- Backs a plastic slide pad that runs on the rear of a steel column, and passes the pad's force to two adjusting screws.
- Datum: middle of the pad's back, x across its 26 mm side, y along its 40 mm side.
- Pad: acetal, with two 5.08 mm pegs, 3.8 mm long, at (-7.5, -14) and (7.5, 14).
- Screws: M6 set screws with 4 mm dog points at (0, -14) and (0, 14). They must keep the plate from sliding along with the pad.
- Pocket in the surrounding cover: 42 x 28 mm at its floor, with 5 mm between the pad's back and the pocket's floor.
- Up to 1,350 N on one screw.
- Splashed with slurry.
- Two in each machine, 6,000 a year.

A 4 mm dog pressing with 1,350 N makes 107 MPa, which would sink into acetal. A steel plate spreads it. I use S355, 4 mm thick, which leaves 1 mm of the 5 mm space for adjustment.

The outline follows the pad, 26 x 40 mm, so the whole pad is backed. Each dog enters a blind hole, 4.2 mm wide and 2 mm deep. Its floor takes the thrust and its wall stops the plate from being dragged along the column.

The pegs press into two reamed 5 mm holes and hold the pad during assembly. They end 0.2 mm short of the plate's far side. Nearly 3 mm of steel is left between a peg hole and the dog hole beside it. The plate is blanked, drilled and reamed. The dog holes are finished with a 4.2 mm end mill, because a drill's point would leave a cone in place of the flat floor. Then the plate is tumbled and zinc plated.

The model, in CadQuery:

```python
"""Rear plate."""

import cadquery as cq

PAD_W = 26
PAD_H = 40
PLATE_T = 4
PEG_D = 5
PEGS = [(-7.5, -14), (7.5, 14)]
DOG_D, DOG_SEAT, REAR_ADJUSTER_Y = 4.2, 2, 14  # blind holes for the screws' dogs: diameter, depth, distance from the middle along y
REAR_DOGS = [(0, -REAR_ADJUSTER_Y), (0, REAR_ADJUSTER_Y)]

result = (
    cq.Workplane("XY")
    .rect(PAD_W, PAD_H)
    .extrude(PLATE_T)
    .edges("|Z")
    .fillet(2)
    .cut(cq.Workplane("XY").pushPoints(PEGS).circle(PEG_D / 2).extrude(PLATE_T))
    .cut(
        cq.Workplane("XY", origin=(0, 0, PLATE_T - DOG_SEAT))
        .pushPoints(REAR_DOGS)
        .circle(DOG_D / 2)
        .extrude(DOG_SEAT)
    )
)
```
